This piece closes the rear half of an electronics enclosure in a patrol robot, 310 mm square inside, from the middle of one side round to the middle of the other. It stands on an aluminium floor plate; the lid lies 120 mm above that floor and has a foam seal 10 mm thick, which should be squeezed by 30%. Seen from outside, with the datum at the middle of the rear side's foot, four M25 cable glands sit 90 mm up at ±22 and ±100 mm, with nuts 37 mm over the corners. A 60 mm fan inside and a 62 mm square louvre outside share four M4 screws on a 50 mm square, low on the right. Spray from the road gets this far. We build 60 a year.

The seal should end up 7 mm thick, so the wall is 120 - 7 = 113 mm high.

I cut it from 1.9 mm 5052-H32 sheet and fold it twice to a U. It then has no joint at its corners. The only upright seams are two straight ones, halfway along the sides, where it meets the front half. The alloy bends without cracking at an inside radius of 1.5 thicknesses, and it welds to the floor plate all round, which keeps water out.

The glands and the fan compete for the height. With its centre 108 mm to the right and 38 mm up, the fan ends at 68 mm, and the gland nut above it begins at 71.5 mm. The nuts end at 108.5 mm, just under the wall's top edge.

The gland holes are 25.3 mm and the fan's opening is 50 mm. All holes are cut flat, well away from the folds. The wall is powder coated after welding.

The part in FreeCAD (millimetres):

```python
"""Rear box wall. The origin lies on the floor in the middle of the box: y points up, z to the rear, and x to the right as seen from outside. The rear side's outer face is at z = 156.9."""

import FreeCAD as App
import Part
from FreeCAD import Vector

Z = Vector(0, 0, 1)
CLEAR = {2: 2.4, 3: 3.4, 4: 4.5, 5: 5.5, 6: 6.6, 8: 9, 10: 10.5}  # clearance holes
FOAM_LEFT = 0.7
FAN_HOLE = 50
FAN_SCREWS = 50
GASKET_T = 10
BOX_W = 310
BOX_T = 1.9
PILLAR_L = 120
BOX_H = PILLAR_L - FOAM_LEFT * GASKET_T
GLAND_HOLE = 25.3
GLAND_Z = 90
GLANDS = {"safety": (-130, -1), "bay": (-88, -1), "nose": (0, -1), "right": (-100, 1), "ring": (-22, 1), "head": (22, 1), "left": (100, 1)}  # x, and the front (-1) or rear wall
BOX_VENT_X, BOX_VENT_Z = 108, {1: 38, -1: 66}  # in low at the right rear, out high at the left front


def corners_of(width, height):
    return [(a * width / 2, b * height / 2) for a in (1, -1) for b in (1, -1)]


def rods(diameter, starts, along, length):
    return [Part.makeCylinder(diameter / 2, length, Vector(x, y, 0), along) for x, y in starts]


def rounded_block(half_width, height, radius):
    """Block from z = 0 to the rear, with its two upright rear edges rounded."""
    block = Part.makeBox(2 * half_width, height, half_width, Vector(-half_width, 0, 0))
    edges = [
        e for e in block.Edges
        if abs(e.CenterOfMass.z - half_width) < 1e-4 and abs(abs(e.CenterOfMass.x) - half_width) < 1e-4
    ]
    return block.makeFillet(radius, edges)


def folded(width, thickness, height):
    """Sheet around three sides of the inside width, bent to an inside radius of 1.5 thicknesses."""
    outside = rounded_block(width / 2 + thickness, height, 2.5 * thickness)
    inside = rounded_block(width / 2, height, 1.5 * thickness)
    return outside.cut(inside)


FAN_CORNERS = corners_of(FAN_SCREWS, FAN_SCREWS)
way = 1

part = folded(BOX_W, BOX_T, BOX_H)
holes = rods(GLAND_HOLE, [(-way * x, GLAND_Z) for x, wall in GLANDS.values() if wall == way], Z, BOX_W)
holes += rods(FAN_HOLE, [(BOX_VENT_X, BOX_VENT_Z[way])], Z, BOX_W)
holes += rods(CLEAR[4], [(BOX_VENT_X + x, BOX_VENT_Z[way] + y) for x, y in FAN_CORNERS], Z, BOX_W)

result = part.cut(holes)
Part.show(result)
```
